Inside a noodle machine's base, flour and water enter at the front. This part shields the electrics behind it and holds them off the wet floor. 800 a year.

Datum: x = 0 mid-box, y = 0 at the shield's front, z = 0 on the floor.

- Room: x ±218.6; lid at z 136.8, with ledges down to z 135.6 beyond x ±207.8. The floor bends up at both sides, inside radius 4 mm.
- Supports: 15 mm posts, M4, at x ±203, y 14 and 94.
- Power supply, 159 x 97 mm: M3 at x −173.5 and −56.5, y 15.5 and 92.5.
- Circuit board: M3 at x 1, 66 and 131, y 14 and 94.
- Contactor: M4 at (187.5, 87) and (152.5, 21).
- Cable clips, M4: on the shelf at (200, 66); on the wall at x 10 and 140, z 78.
- In front, two adjustable microswitches, centred at x −78.4, z 69 and x 158.4, z 42; M3 at (5.15, 11.1) and (−5.15, −11.1) from each centre.
- Grommets for 16 mm holes: x −123 and 110, z 86.
- A cover behind, which roofs the shelf from z 116 at the wall: M4 at x ±140, z 107.
- Lid switches, 10 mm wide at x 75 and 135, slide forward at z 123.
- Electrics: about 1 kg.

A shield and a raised shelf make one folded sheet: wall, shelf and a rear leg down to the floor. I laser it from 1.5 mm S235 and zinc plate it. The leg stiffens the shelf's rear edge, so thin sheet carries 1 kg on four posts.

At 436 mm wide it leaves 0.6 mm at each side of its room, and the wall ends 1.8 mm under the lid, which keeps the gaps for flour small, except at the notches below. The shelf is 108 mm deep, enough for the 97 mm supply.

Lid switches have to pass when the lid is drawn forward. Two notches, 20 mm wide and open at the top, reach down to z 116, or 7 mm below them. With the lid shut they stay open, 20 x 19 mm each; flour and water that come through fall on the cover behind.

Behind each microswitch one hole is round and the other a 6.6 mm slot, so the switch swings to its setting. Each slot lies 25° off level, square to the line between its two holes, so it follows the arc and the lever's tip, 25 mm from the round hole, shifts 1.8 mm each way. In a level slot an M3 screw would bind after 1.7°, and the tip would shift only 0.7 mm each way. Board and contactor get holes for pressed-in standoffs and nuts, since nobody can hold a loose nut under the shelf once it is in.

The part in CadQuery (millimetres):

```python
"""Bulkhead. Here y runs from the box's front and z from the underside of its 4 mm floor: the brief's y + 224 and z + 4."""

import math

import cadquery as cq

BOX_H = 142
PAN_T = 4
CLINCH_HOLE = 5.4  # for M4 self-clinching nuts
PUSH_BUTTONS = [(85, 361), (85, 427), (145, 427), (145, 361)]  # pause, start, up, down
NOTCH_W = 20
CONTACT_X = 10
TRAVERSE = (-133, 65)  # travel of the slide in front of the wall, whose striker presses a microswitch at each end
SLED_X = 74
GUIDE_Z = 38
BLOCK_16 = (16, 19, 50, 44, 38.5, 32.5, 36, 34, 5)  # shaft, its height, width, length, overall height, wings, screws across and along, thread
SLED_Z = GUIDE_Z + BLOCK_16[1]
STRIKER_W = 20
SWITCH_PRESSED, SWITCH_HOLES = 9.4, [(-11.1, 5.15), (11.1, -5.15)]  # V3 microswitch: its lever from its middle at the end of travel; it trips at 10
SWITCH_SLOT = (3.6, 6.6)  # each switch is set by swinging it about its first screw
BULKHEAD_Y, BULKHEAD_T, BULKHEAD_TOP, BULKHEAD_W = 224, 1.5, 139, 436
SHELF_Y, SHELF_POST_L = 332, 15  # the bulkhead runs on as a shelf over the wet floor
SHELF_Z = PAN_T + SHELF_POST_L + BULKHEAD_T
BULKHEAD_SCREWS = [(x, y) for x in (-203, 203) for y in (238, 318)]
GROMMETS = [(-123, 90), (110, 90)]  # x, z
ROOF_Z = 120
ROOF_SCREWS = [(x, ROOF_Z - 9) for x in (-140, 140)]
SHELF_CLIP = (200, 290)
BULKHEAD_CLIPS = [(140, 82), (10, 82)]
SUPPLY_AT = (-115, 278)
SUPPLY_HOLES = (117, 77)
SUPPLY_SCREWS = [(SUPPLY_AT[0] + a * SUPPLY_HOLES[0] / 2, SUPPLY_AT[1] + b * SUPPLY_HOLES[1] / 2) for a in (-1, 1) for b in (-1, 1)]
PCB_AT = (66, 278)
PCB_HOLES = (130, 80)
PCB_POSTS = [(a * PCB_HOLES[0] / 2, b * PCB_HOLES[1] / 2) for a in (-1, 0, 1) for b in (-1, 1)]
PCB_SCREWS = [(PCB_AT[0] + x, PCB_AT[1] + y) for x, y in PCB_POSTS]
CONTACTOR_AT = (170, 278)
CONTACTOR_SCREWS = [(CONTACTOR_AT[0] + s * 17.5, CONTACTOR_AT[1] + s * 33) for s in (-1, 1)]
Z = (0, 0, 1)
FRONT = (0, -1, 0)
DOWN = (0, 0, -1)
CLEAR = {3: 3.4, 4: 4.5, 5: 5.5, 6: 6.6, 8: 9}  # ISO 273, medium


def traverse_switches():
    """On the bulkhead's front: where the striker presses them at each end."""
    ends = (SLED_X + TRAVERSE[0] - STRIKER_W / 2 - SWITCH_PRESSED, SLED_X + TRAVERSE[1] + STRIKER_W / 2 + SWITCH_PRESSED)
    return [cq.Plane((ends[0], BULKHEAD_Y, SLED_Z + 16), DOWN, FRONT), cq.Plane((ends[1], BULKHEAD_Y, SLED_Z - 11), Z, FRONT)]


under = SHELF_Z - BULKHEAD_T
wall_back, lip_front = BULKHEAD_Y + BULKHEAD_T, SHELF_Y - BULKHEAD_T
bulkhead = (
    cq.Workplane("YZ", origin=(-BULKHEAD_W / 2, 0, 0))
    .polyline([
        (BULKHEAD_Y, BULKHEAD_TOP), (BULKHEAD_Y, under), (lip_front, under), (lip_front, PAN_T),
        (SHELF_Y, PAN_T), (SHELF_Y, SHELF_Z), (wall_back, SHELF_Z), (wall_back, BULKHEAD_TOP),
    ])
    .close()
    .extrude(BULKHEAD_W)
)
bulkhead = bulkhead.faces("<Z").edges("|Y").chamfer(4)  # clears the floor's bend at each side
for y, z, radius in (
    (BULKHEAD_Y, under, 2 * BULKHEAD_T),
    (wall_back, SHELF_Z, BULKHEAD_T),
    (lip_front, under, BULKHEAD_T),
    (SHELF_Y, SHELF_Z, 2 * BULKHEAD_T),
):
    bulkhead = bulkhead.edges("|X").edges(cq.selectors.NearestToPointSelector((0, y, z))).fillet(radius)

shelf = cq.Workplane("XY", origin=(0, 0, SHELF_Z))
for d, spots in ((CLEAR[4], BULKHEAD_SCREWS), (CLEAR[3], SUPPLY_SCREWS), (4.2, PCB_SCREWS), (CLINCH_HOLE, [*CONTACTOR_SCREWS, SHELF_CLIP])):  # 4.2 for self-clinching standoffs M3
    bulkhead = bulkhead.copyWorkplane(shelf).pushPoints(spots).hole(d)

wall = cq.Workplane("XZ", origin=(0, BULKHEAD_Y, 0))
for d, spots in ((16, GROMMETS), (CLEAR[4], ROOF_SCREWS), (CLINCH_HOLE, BULKHEAD_CLIPS)):
    bulkhead = bulkhead.copyWorkplane(wall).pushPoints(spots).hole(d)

for x in sorted({x - CONTACT_X for x, _ in PUSH_BUTTONS}):
    notch = (
        cq.Workplane("XZ", origin=(x, BULKHEAD_Y, ROOF_Z + BOX_H / 2))
        .rect(NOTCH_W, BOX_H)
        .extrude(-BULKHEAD_T)
        .edges("|Y")
        .fillet(4)
    )
    bulkhead = bulkhead.cut(notch)

# A pivot hole and a setting slot behind each switch
pivot, slot = SWITCH_HOLES
slot_angle = math.degrees(math.atan2(slot[1] - pivot[1], slot[0] - pivot[0]))
for at in traverse_switches():
    bulkhead = bulkhead.copyWorkplane(cq.Workplane(at)).pushPoints([pivot]).hole(3.1)
    setting_slot = (
        cq.Workplane(at)
        .transformed(rotate=(0, 0, slot_angle), offset=(*slot, 0))  # its length lies square to the line between the two holes, along the arc
        .rect(*SWITCH_SLOT)
        .extrude(-BULKHEAD_T)
        .edges("|Y")
        .fillet(SWITCH_SLOT[0] / 2 - 0.1)
    )
    bulkhead = bulkhead.cut(setting_slot)

result = bulkhead
```
